- Sits inside a suitcase's bottom corner and spreads the pull of three screws that hold a wheel housing outside. 40 a year.
- Datum: the wheel's swivel axis at the housing's underside; x to the case's side, y to the zip, z up.
- Shell: 1.9 mm ABS. Outside, its bottom is at z 10, its side at x 48 and its broad face at y −32; corner radius 62, edge radius 52, draft 3°.
- The housing covers x −53 to 19, y −19 to 48, up to z 40.
- Screw axes cross the shell's outer face at (−44, 40, 11.3), pointing down; (6.8, 40, 14.9), 20° sideways; (−44, −8.3, 20.8), 33° to the broad face.
- Screws: 3.5 × 13 mm, heads 6.6 mm across and 2.9 mm high. They need 8 mm of thread in the housing.
- A fabric lining hangs 7.1 mm inside the shell.

Thin ABS could crack under three small screw heads, so this piece clamps the shell against the housing over the same area. It is a curved shell itself, 3.5 mm thick, and printing in nylon powder gives it the corner's shape without a tool.

Its outer curves have radii 0.4 mm larger than the shell's inside. It therefore lies on the flats and can't jam in the corner.

Each screw has a 3.8 mm hole and a 7.5 mm flat seat, cut square to its own axis at 3 mm from the shell. That gives the heads a true bearing on a curved piece. It leaves 13 − 3 − 1.9 = 8.1 mm of screw for the housing. The heads end 3 + 2.9 = 5.9 mm inside the shell, 1.2 mm short of the lining.

The model, in build123d:

```python
"""Right backing. Lines the corner opposite the housing, so that the screws clamp the shell between the two."""

import math
from functools import cache
from build123d import *

CASE_W, CASE_H, CASE_FLOOR, SHELL_DEEP, ZIP_GAP = 320, 437, 73, 96, 8
CORNER_R, EDGE_R, DRAFT = 62, 52, 3
SHELL_WALL = 1.9
SHELL_HOLE_D = 3.8
SEAT_RELIEF = 0.4
SPINNER_X = 112
SPINNER_Y = 68
HOUSING_Z, HOUSING_R, HOUSING_SCREW_X, HOUSING_SCREW_DEEP, HOUSING_TURN, HOUSING_ROLL = 63, 19, 68, 24, 20, 30  # screws on the flat, round the corner and round the edge
HOUSING = (72, 67, 40)
BACKING_T, BACKING_SEAT, BACKING_SEAT_D = 3.5, 3, 7.5
TOP = (Align.CENTER, Align.CENTER, Align.MAX)


def wall(angle, along, deep, turn=0, roll=0):
    """A place on a shell's drafted side wall: z points out of the wall, y toward the broad face. turn goes on round the corner, roll round the edge."""
    half = (CASE_H if angle % 180 else CASE_W) / 2
    flat = Rot(0, 0, angle) * Pos(half - CORNER_R, along, 0) * Rot(0, 0, turn) * Pos(CORNER_R - deep * math.tan(math.radians(DRAFT)), 0, deep) * Rot(0, -DRAFT, 0) * Plane.YZ.location
    return flat * Pos(0, 0, -EDGE_R) * Rot(-roll, 0, 0) * Pos(0, 0, EDGE_R)


SHELL_Z = CASE_FLOOR + CASE_H / 2
EDGE_DEEP = SHELL_DEEP - EDGE_R * (1 - math.sin(math.radians(DRAFT)))
HOUSING_SEATS = [[wall(270, side * HOUSING_SCREW_X, HOUSING_SCREW_DEEP), wall(270, side * (CASE_W / 2 - CORNER_R), HOUSING_SCREW_DEEP, turn=side * HOUSING_TURN),
                  wall(270, side * HOUSING_SCREW_X, EDGE_DEEP, roll=HOUSING_ROLL)] for side in (-1, 1)]
HOUSING_TO_SHELL = Pos(-SPINNER_X, SPINNER_Y - ZIP_GAP / 2, SHELL_Z - HOUSING_Z) * Plane.XZ.location


@cache
def shell_form(inset=0, squarer=0):
    """The solid of a half shell, rim on z = 0; inset gives its inside, squarer the seat of a fitting that clears the curves."""
    with BuildPart() as form:
        with BuildSketch():
            RectangleRounded(CASE_W - 2 * inset, CASE_H - 2 * inset, CORNER_R - inset - squarer)
        extrude(amount=SHELL_DEEP - inset, taper=DRAFT)
        fillet(form.edges().group_by(Axis.Z)[-1], EDGE_R - inset - squarer)
    return form.part


@cache
def housing_blank():
    """z = 0 is the housing's underside, on the swivel axis."""
    with BuildPart() as part:
        with BuildSketch():
            with Locations((HOUSING_R, -HOUSING_R)):
                RectangleRounded(*HOUSING[:2], HOUSING_R - 5, align=(Align.MAX, Align.MIN))
        extrude(amount=HOUSING[2])
        fillet(part.edges().group_by(Axis.Z)[0], 4)
    return part.part


with BuildPart() as part:
    add(housing_blank())
    add(HOUSING_TO_SHELL * shell_form(SHELL_WALL, -SEAT_RELIEF), mode=Mode.INTERSECT)
    add(HOUSING_TO_SHELL * shell_form(SHELL_WALL + BACKING_T), mode=Mode.SUBTRACT)
    with Locations(*(HOUSING_TO_SHELL * seat * Pos(0, 0, -SHELL_WALL - BACKING_SEAT) for seat in HOUSING_SEATS[1])):
        Cylinder(BACKING_SEAT_D / 2, BACKING_T, align=TOP, mode=Mode.SUBTRACT)
        Cylinder(SHELL_HOLE_D / 2, 3 * BACKING_T, mode=Mode.SUBTRACT)

result = part.part
```
